An aircraft's cargo pod hangs from four points. This upright frame holds the two rear ones and passes their load down to the pod's keels.

Heights are above the ground, widths from the pod's middle:
- Side frames: inner faces at ±577.
- Roof: about 1,695 high at the sides and 53 higher in the middle. Belly: about 555 at the sides and 30 lower in the middle.
- Keels 40 wide at ±516. Their undersides are at 620.
- A battery case reaching ±528 passes through, from 700 to 1,042. Cargo needs room above it, up to 1,600.
- Hanger plates clamp both faces at ±340, with M10 bolts at 1,660 and 1,700.
- Power sockets at ±130, with M10 bolts at 1,670 and 1,715.

Each hanger pulls up with 9.8 kN, at 2 g with the cargo stowed at the rear. Ten a year.

All the neighbours meet this frame in one plane, so it can be a flat ring, laser-cut in one piece from 6061 plate. Joints in the corners would be welded, and soft, just where the load turns downward.

The outer edge follows roof and belly a few millimetres inside them. The window runs from 620 to 1,610 and is 1,094 wide. That passes the battery case with 19 mm on each side, lets the keels rest on the sill, and leaves 30 mm posts. Its upper corners have a 60 mm radius.

The top bar decides the thickness. If the posts gave it no help, 9.8 kN at 222 mm from a post would bend it with 2.2 kN m. At the hanger bolts the bar is about 110 deep. With 15 mm plate and the holes taken off, that gives about 82 MPa. A 6 mm plate would see about 205 MPa, too much near the welds.

CAD program (build123d, mm):

```python
"""Rear ring."""

import functools
import math
from bisect import bisect
from build123d import *

HOOK_X = 340
HOOK_Y = (-750, 250)
RING_T = 15
PLUG_X = 130
POD_X = 580
POD_FRAME_T = 3
POD_INSIDE = POD_X - POD_FRAME_T
POD_LINE = [(-3620, 945, 140), (-3530, 1035, 110), (-3350, 1120, 90), (-2900, 1290, 85), (-2340, 1470, 85), (-1630, 1625, 80), (-1180, 1685, 68),
            (-570, 1712, 60), (70, 1710, 55), (550, 1645, 50), (900, 1520, 45), (1100, 1385, 45), (1150, 1250, 45), (1060, 1030, 40), (850, 800, 35),
            (500, 610, 30), (0, 530, 30), (-800, 510, 30), (-1700, 525, 30), (-2400, 570, 35), (-2950, 640, 50), (-3350, 740, 85), (-3545, 840, 135)]
POD_PANELS = {"canopy": (-3590, 1), "roof": (-1470, 1), "tail": (700, 1), "rear belly": (850, -1), "front belly": (-1200, -1), "bumper": (-3350, -1)}
LEDGE = 15
LEDGE_DROP = 11
RING_Y = (-2200, *HOOK_Y)
RING_RIM = 30
RING_HEAD = 1610
CHEEK_BOLTS_Z = (1660, 1700)
SOCKET_BOLTS_Z = (1670, 1715)
SILL_Z = 620
CLEAR = {3: 3.4, 5: 5.5, 6: 6.6, 8: 9, 10: 11, 12: 13.5}
X = Vector(1, 0, 0)
Z = Vector(0, 0, 1)
BOTH = (-1, 1)


def bores(points, d):
    """Round holes in the open sketch."""
    with Locations(*points):
        Circle(d / 2, mode=Mode.SUBTRACT)


def upright(face):
    """The face with its normal along +z."""
    return face if face.normal_at().Z > 0 else -face


def trace(corners, inset=0.0):
    """Lines and arcs through corners (u, v, radius), moved to their right by inset."""
    points = [Vector(u, v) for u, v, _ in corners]
    ways = [(b - a).normalized() for a, b in zip(points, points[1:])]
    rights = [way.cross(Z) for way in ways]
    here, edges = points[0] + rights[0] * inset, []
    for k in range(1, len(corners) - 1):
        turn = math.atan2(-ways[k - 1].cross(ways[k]).Z, ways[k - 1].dot(ways[k]))
        radius, half = math.copysign(corners[k][2], turn), (rights[k - 1] + rights[k]).normalized()
        if not radius:
            edges.append(Edge.make_line(here, here := points[k] + half * (inset / math.cos(turn / 2))))
            continue
        centre = points[k] + half * (radius / math.cos(turn / 2))
        start, middle, end = (centre - way * (radius - inset) for way in (rights[k - 1], half, rights[k]))
        edges += [Edge.make_line(here, start), Edge.make_three_point_arc(start, middle, end)]
        here = end
    return [*edges, Edge.make_line(here, points[-1] + rights[-1] * inset)]


def outline(corners):
    """The face inside corners (u, v, radius) that run all round."""
    (u0, v0, _), (u1, v1, _) = corners[0], corners[-1]
    start = ((u0 + u1) / 2, (v0 + v1) / 2, 0)
    return upright(Face(Wire(trace([start, *corners, start]))).clean())


def smooth(rows, at):
    """The row at a place between rows, on curves that never overshoot them."""
    k = min(max(bisect([row[0] for row in rows], at) - 1, 0), len(rows) - 2)
    rate = lambda i, c: (rows[i + 1][c] - rows[i][c]) / (rows[i + 1][0] - rows[i][0])

    def slope(i, c):
        p, q = rate(max(i - 1, 0), c), rate(min(i, len(rows) - 2), c)
        return 2 * p * q / (p + q) if p * q > 0 else 0

    h = rows[k + 1][0] - rows[k][0]
    t = (at - rows[k][0]) / h
    return [(1 + 2 * t) * (1 - t) ** 2 * rows[k][c] + t * (1 - t) ** 2 * h * slope(k, c) + t * t * (3 - 2 * t) * rows[k + 1][c] + t * t * (t - 1) * h * slope(k + 1, c)
            for c in range(1, len(rows[0]))]


@functools.cache
def pod_seam():
    """Points along the seam, as rows: the share of its length, y, z and the crown."""
    loop = Edge.make_spline([(0, y, z) for y, z, _ in POD_LINE], periodic=True)
    crowns = [(loop.param_at_point((0, y, z)) % 1 if k else 0, crown) for k, (y, z, crown) in enumerate(POD_LINE)]
    crowns = [(u + lap, crown) for lap in (-1, 0, 1) for u, crown in crowns]
    points = [loop @ (k / 400) for k in range(400)]
    return [(k / 400, points[k % 400].Y, points[k % 400].Z, *smooth(crowns, k / 400)) for k in range(-100, 500)]


def seam_point(u):
    return Vector(0, *smooth(pod_seam(), u)[:2])


def seam_normal(u):
    return X.cross(seam_point(u + 0.001) - seam_point(u - 0.001)).normalized()


@functools.cache
def seam_run(side):
    """The upper (1) or lower (-1) run of the seam, as rows: y, z and the share of its length."""
    rows = [(y, z, u) for u, y, z, _ in pod_seam() if -0.02 < u < 1.02]
    tail = rows.index(max(rows))
    nose = rows.index(min(rows[:tail]))
    return rows[nose:tail + 1] if side > 0 else rows[rows.index(min(rows[tail:]), tail):tail - 1:-1]


def seam_z(y, side):
    return smooth(seam_run(side), y)[0]


HANGER_BOLTS = [(s * HOOK_X, z) for s in BOTH for z in CHEEK_BOLTS_Z]
y = RING_Y[2]
t = RING_T
bolts = HANGER_BOLTS + [(s * PLUG_X, z) for s in BOTH for z in SOCKET_BOLTS_Z]
taps = ()

crowned = {}
for side in BOTH:
    u = smooth(seam_run(side), y)[1]
    edge = seam_z(y, side) - side * (4 + t * abs(seam_normal(u).Y) + (LEDGE_DROP + LEDGE + 2) * (side > 0 and y < POD_PANELS["roof"][0]))
    crowned[side] = [(-POD_INSIDE, edge), (0, edge + side * (smooth(pod_seam(), u)[2] - 3)), (POD_INSIDE, edge)]
head, x = min(crowned[1][0][1] - 50, RING_HEAD), POD_INSIDE - RING_RIM
with BuildPart() as piece:
    with BuildSketch(Plane.XZ):
        with BuildLine():
            for side, end in ((-1, 0), (1, 2)):
                ThreePointArc(*crowned[side])
                Line(crowned[-1][end], crowned[1][end])
        make_face()
        add(outline([(-x, SILL_Z, 10), (-x, head, 60), (x, head, 60), (x, SILL_Z, 10)]), mode=Mode.SUBTRACT)
        for points, d in ((bolts, CLEAR[10]), (taps, 8)):
            if points:
                bores(points, d)
    extrude(amount=t / 2, both=True)

result = piece.part
```
